In a robot's forearm, a belt pulley must drive a reducer while a 53.5 mm liner passes through the drive's middle. Take the rear face of a 60 × 78 × 10 ball bearing as zero, with forward positive. The bearing fills 0 to 10 mm. The reducer's input face lies at 110 mm; it is 78 mm across, with a centring bore of 60 mm, 3.5 mm deep, and six M3 threads on a 69 mm circle. The pulley, bored 60 mm with a 0.3 mm chamfer at the front, fills −19.5 to 0 mm, takes a 3 × 3 × 10 key centred at −8 mm in a keyway 2 mm deep, and is pressed against the bearing by an M60 × 1.5 ring nut, 7 mm thick. Torque peaks at 2.3 N m, speed at 3,100 rpm. The reducer alone locates the drive lengthwise. Build 400 a year.

Everything is squeezed between a 53.5 mm liner and 60 mm bores. I bore the tube 55.5 mm, which leaves 1 mm round the liner and a 2.25 mm wall under the pulley. The key seat is only 1.2 mm deep, so about 1 mm stays beneath it. That is enough, as 2.3 N m at 30 mm radius is just 77 N. Aluminium would be a poor choice for a thread and key seat in so thin a wall, so the tube is C45.

The tube has no collar behind the bearing, so the nut clamps the pulley on the inner ring and not on the tube. In front of the bearing the tube grows to 62 mm and forms the shoulder. A 76 mm flange, 5 mm thick, takes the six M3 screws, and a 3 mm pilot centres it in the reducer.

Pulley seat, bearing seat and pilot are ground in one holding, because run-out at 3,100 rpm would shake the belt.

The part in CadQuery (millimetres):

```python
"""Roll drive tube, along X with forward at +X. The bearing's rear face, the brief's zero, lies at x = 116."""

import cadquery as cq

STOCK = 3  # on cast faces that are machined
SNUG = 0.012  # interference of an inner ring bored over 20 mm
SLIDE = 0.02  # comes off a shaft under a pulley or wheel
DRAW = 0.3  # the bearing's seat starts so far behind the bearing, within the chamfer of the pulley's bore
LEAD_IN = 0.5
CLEARANCE = {3: 3.4, 4: 4.5, 5: 5.5, 6: 6.6, 8: 9, 10: 11, 12: 13.5, 16: 18}

ROLL_REDUCER_SPIGOT_LENGTH = 44
ROLL_REDUCER_HOLLOW = 55.5
PULLEY_FACE = 7.5
PULLEY_FLANGE = 1
PULLEY_MID = PULLEY_FLANGE + PULLEY_FACE / 2
CLAMP_HUB = 9
MOTOR_FLAT_END = 4
PULLEY_KEY = 3
PULLEY_KEY_LENGTH = 10
BELT_PLANE = MOTOR_FLAT_END + CLAMP_HUB + PULLEY_MID  # from a motor's flange
NOSE_X = 276
CASE_FLOOR = 116
ROLL_MOTOR_X = CASE_FLOOR + STOCK
ROLL_BEARING = (60, 78, 10)  # bore, outside, width
ROLL_BEARING_FRONT = CASE_FLOOR + ROLL_BEARING[2]
ROLL_INPUT_X, ROLL_INPUT_D, ROLL_INPUT_PCD = NOSE_X - ROLL_REDUCER_SPIGOT_LENGTH - 6, 78, 68
ROLL_PILOT_D, ROLL_PILOT = 60, 3  # centres the drive tube in the reducer's input
ROLL_BELT_X = ROLL_MOTOR_X - BELT_PLANE
ROLL_PULLEY_X = ROLL_BELT_X - PULLEY_MID
ROLL_KEY_X = 108
ROLL_KEY_SEAT = 1.2
ROLL_NUT_THICK, ROLL_NUT_PITCH = 7, 1.5
ROLL_NUT_X = ROLL_PULLEY_X - ROLL_NUT_THICK
DRIVE_TUBE_BACK, DRIVE_THREAD_END = ROLL_NUT_X - 1.5, ROLL_PULLEY_X + 1.5
DRIVE_THREAD_RUN_OUT = DRIVE_THREAD_END + 2 * ROLL_NUT_PITCH
DRIVE_TUBE_FRONT = ROLL_INPUT_X + ROLL_PILOT
JOURNAL = ROLL_BEARING[0] + SNUG  # the ground seat, k5, of the bearing's inner ring

# Profiles of (diameter, x)
DRIVE_THREAD = [  # 6g, so that bearing and pulley pass over it; with its run-out
    (ROLL_BEARING[0] - 2, DRIVE_TUBE_BACK),
    (ROLL_BEARING[0], DRIVE_TUBE_BACK + 1),
    (ROLL_BEARING[0], DRIVE_THREAD_RUN_OUT),
]
DRIVE_TUBE_OUTSIDE = [
    (ROLL_BEARING[0] - SLIDE, DRIVE_THREAD_RUN_OUT),
    (ROLL_BEARING[0] - SLIDE, CASE_FLOOR - DRAW),
    (JOURNAL, CASE_FLOOR - DRAW),
    (JOURNAL, ROLL_BEARING_FRONT),
    (ROLL_BEARING[0] + 2, ROLL_BEARING_FRONT),
    (ROLL_BEARING[0] + 2, ROLL_INPUT_X - 5),
    (ROLL_INPUT_D - 2, ROLL_INPUT_X - 5),
    (ROLL_INPUT_D - 2, ROLL_INPUT_X - LEAD_IN),
    (ROLL_INPUT_D - 2 - 2 * LEAD_IN, ROLL_INPUT_X),
]
DRIVE_TUBE_PILOT = [
    (ROLL_PILOT_D - SLIDE, ROLL_INPUT_X),
    (ROLL_PILOT_D - SLIDE, DRIVE_TUBE_FRONT - LEAD_IN),
    (ROLL_PILOT_D - SLIDE - 2 * LEAD_IN, DRIVE_TUBE_FRONT),
]
DRIVE_TUBE_BORE = [(ROLL_REDUCER_HOLLOW, DRIVE_TUBE_FRONT), (ROLL_REDUCER_HOLLOW, DRIVE_TUBE_BACK)]

profile = DRIVE_THREAD + DRIVE_TUBE_OUTSIDE + DRIVE_TUBE_PILOT + DRIVE_TUBE_BORE
tube = (
    cq.Workplane("XY")
    .polyline([(x, d / 2) for d, x in profile])
    .close()
    .revolve(360, (0, 0, 0), (1, 0, 0))
)

keyway = (
    cq.Workplane("XZ", origin=(ROLL_KEY_X, ROLL_BEARING[0] / 2, 0))
    .slot2D(PULLEY_KEY_LENGTH, PULLEY_KEY)
    .extrude(ROLL_KEY_SEAT)
)

holes = (
    cq.Workplane("YZ", origin=(ROLL_INPUT_X - 5, 0, 0))
    .polarArray((ROLL_INPUT_PCD + 1) / 2, 0, 360, 6)
    .circle(CLEARANCE[3] / 2)
    .extrude(5)
)

result = tube.cut(keyway).cut(holes)
```
